- Job: inside the front door of a splash guard, shed running coolant inboard of the door's seal, and help keep the door's lower edge straight.
- Door: 2.5 mm steel sheet, L-shaped in plan, with an inside corner radius of 47.5 mm. Datum: the corner where its two inner faces would meet, and its lower edge.
- Seal on the fixed frame: its upper edge is 12 mm above the datum. Its upright edges lie 961.5 mm along the front face and 73.5 mm along the side face. It stands 2.5 mm inboard of the door's face.
- The door swings outward, so everything on it must pass inside the seal's edges.
- A corner stiffener starts 28 mm above the datum.
- Load: spray and handling only. Water-based coolant, all day.
- 300 a year.

The water runs down the door, so something must throw it inward before it reaches the seal. I use 2 mm DC01, laser cut and bent, because it welds to the steel door and is powder coated with it.

A flat strip, 12 mm wide, follows the front face 23 mm above the door's lower edge. It ends 2 mm short of the seal at both ends, so the door can swing. Its free edge is bent down 45 degrees with a 12 mm leg. The tip ends about 2 mm above the seal's upper edge and some 19 mm inboard of its face, so drops fall clear.

In the round corner a bend can't follow, so the strip widens there into a flat gusset that ties the two legs of the door together. The bend starts 74 mm from the corner. The top face lies at 25 mm, 3 mm under the stiffener.

The model, in FreeCAD:

```python
"""Door lip, drawn where it stands in the machine: x and y start at the middle of the table that carries the guard, z at the floor.

x runs along the door's front face, y inboard, z up. The brief's datum lies at (-547.5, -317.5, 887).
"""

import math
import FreeCAD as App
import Part
from FreeCAD import Vector

SHEET = 2  # all covers; bends have an inside radius of one thickness
FOLD = 2 * SHEET
WET_DOOR = 2.5  # thicker than the guard, so that it presses its seal
TRAY = (1100, 640)
TRAY_R = 50
DOOR_Z = 887
DOOR_EDGE, DOOR_HINGE_Y = 426, -232  # from the table's middle
DRIP_LIP = {"flat": 12, "fall": 9, "over": 2}

GUARD_X = TRAY[0] / 2
GUARD_Y = TRAY[1] / 2
DOOR_SEAL_LAP = 12
DOOR_LIP_Z = DOOR_Z + DOOR_SEAL_LAP + DRIP_LIP["over"] + DRIP_LIP["fall"]


def drip_edge(start, end):
    """Bends a flange down by 45 degrees on the sheet's rear edge. start and end lie on its upper face."""
    down = Vector(0, 0, -SHEET)
    long = round(math.hypot(DRIP_LIP["fall"], DRIP_LIP["fall"])) - 1
    pivot, along = start + down * 2, Vector(-1, 0, 0)
    strip = Part.Face(Part.makePolygon([start, end, end + down, start + down, start]))
    bend = strip.revolve(pivot, along, 45)
    leg = Part.makeBox(end.x - start.x, long, SHEET, start + down).rotated(pivot, along, 45)
    return [bend, leg]


x, y, z, r = WET_DOOR - GUARD_X, WET_DOOR - GUARD_Y, DOOR_LIP_Z + SHEET, TRAY_R - WET_DOOR
hinge, latch, edge, corner = DOOR_HINGE_Y - DOOR_SEAL_LAP - 2, DOOR_EDGE - DOOR_SEAL_LAP - 2, y + DRIP_LIP["flat"], x + 70

sides = Part.makePolygon([
    Vector(x + r, y, DOOR_LIP_Z),
    Vector(latch, y, DOOR_LIP_Z),
    Vector(latch, edge, DOOR_LIP_Z),
    Vector(corner, edge, DOOR_LIP_Z),
    Vector(x + DRIP_LIP["flat"], hinge, DOOR_LIP_Z),
    Vector(x, hinge, DOOR_LIP_Z),
    Vector(x, y + r, DOOR_LIP_Z),
])
inset = r * (1 - math.sqrt(0.5))
round_corner = Part.Arc(
    Vector(x, y + r, DOOR_LIP_Z),
    Vector(x + inset, y + inset, DOOR_LIP_Z),
    Vector(x + r, y, DOOR_LIP_Z),
).toShape()
lip = Part.Face(Part.Wire(sides.Edges + [round_corner])).extrude(Vector(0, 0, SHEET))
lip = lip.multiFuse(drip_edge(Vector(corner + FOLD, edge, z), Vector(latch, edge, z))).removeSplitter()

result = lip
Part.show(result)
```
